We need a stub axle for the transport wheels of an unmanned helicopter. The wheel is bought: plain bore 15 mm, hub 67 mm long. It runs beside an aluminium carrier with a flat face, and the axle is held from that face only.

Take the carrier's face as zero. Into the carrier goes an M12 thread, 20 mm deep. On the other side the wheel's hub needs about half a millimetre of play at each end, so its middle runs at 34 mm. Nothing limits the axle beyond the wheel.

Ground crews roll the aircraft by hand over car parks and grass. Each wheel carries 515 N; count on double for bumps, so 1,030 N at the wheel's middle. Mud and rain are normal, and a wheel must come off in the field with an ordinary spanner. We make 60 a year.

The axle is a cantilever, so the section at the carrier's face decides the material. The bending moment there is 1,030 N × 34 mm = 35 N m. Between thread and seat I need a run-out groove, 9.5 mm across, so that the shoulder pulls up square on the carrier. If the groove took all the bending, its inner end, 37 mm from the load, would see 1,030 × 37 / 84 = 454 MPa. Mild steel would yield, and annealed 42CrMo4 might too, so it is 42CrMo4 quenched and tempered, which yields at 750 MPa in this size, turned from bar and blackened.

Blackening alone will not stop rust in mud and rain, and a rusty axle sticks in the wheel and in the aluminium thread. So I have the seat coated with water-resistant grease at assembly, and the thread with medium-strength thread lock: it keeps water out, stops the turning wheel from unscrewing the axle, and still gives way to a spanner. Renew both whenever a wheel comes off. First clean the thread, its hole and the wheel's bore, which the thread passes through: thread lock doesn't set properly in oil or grease.

- Thread M12 with the groove: 18 mm in all, which stays clear of the 20 mm thread's end.
- Seat: 14.94 mm across for the 15 mm bore, and 68 mm long, 1 mm more than the hub, so the wheel stays free when the axle is tight.
- Head: 25 mm across and 8 mm thick, to keep the wheel on. Two flats, 19 mm apart, take the spanner.

CAD program (FreeCAD, mm):

```python
"""Axle. It is fitted with grease on its seat and medium-strength thread lock on its clean thread."""

import FreeCAD as App
import Part
from FreeCAD import Vector

WHEEL_W = 55
AXLE_D = 15

lead = 0.5  # lead-in chamfer on the outer corners
thread_lead = 0.375  # smaller, beside the undercut
seat_r = (AXLE_D - 0.06) / 2
head_z = WHEEL_W + 13
top_z = WHEEL_W + 21

# Section of (radius, level)
section = [
    (0, -18),
    (6 - lead, -18),
    (6, -18 + lead),
    (6, -3 - thread_lead),
    (6 - thread_lead, -3),
    (4.75, -3),
    (4.75, 0),
    (seat_r - lead, 0),
    (seat_r, lead),
    (seat_r, head_z),
    (12.5 - lead, head_z),
    (12.5, head_z + lead),
    (12.5, top_z - lead),
    (12.5 - lead, top_z),
    (0, top_z),
]
points = [Vector(r, 0, z) for r, z in section]
profile = Part.Face(Part.makePolygon(points + points[:1]))
axle = profile.revolve(Vector(0, 0, 0), Vector(0, 0, 1), 360)

# Two flats across the head
flats = [Part.makeBox(5.5, 30, 6, Vector(x, -15, WHEEL_W + 15)) for x in (9.5, -15)]
result = axle.cut(flats[0]).cut(flats[1])

Part.show(result)
```
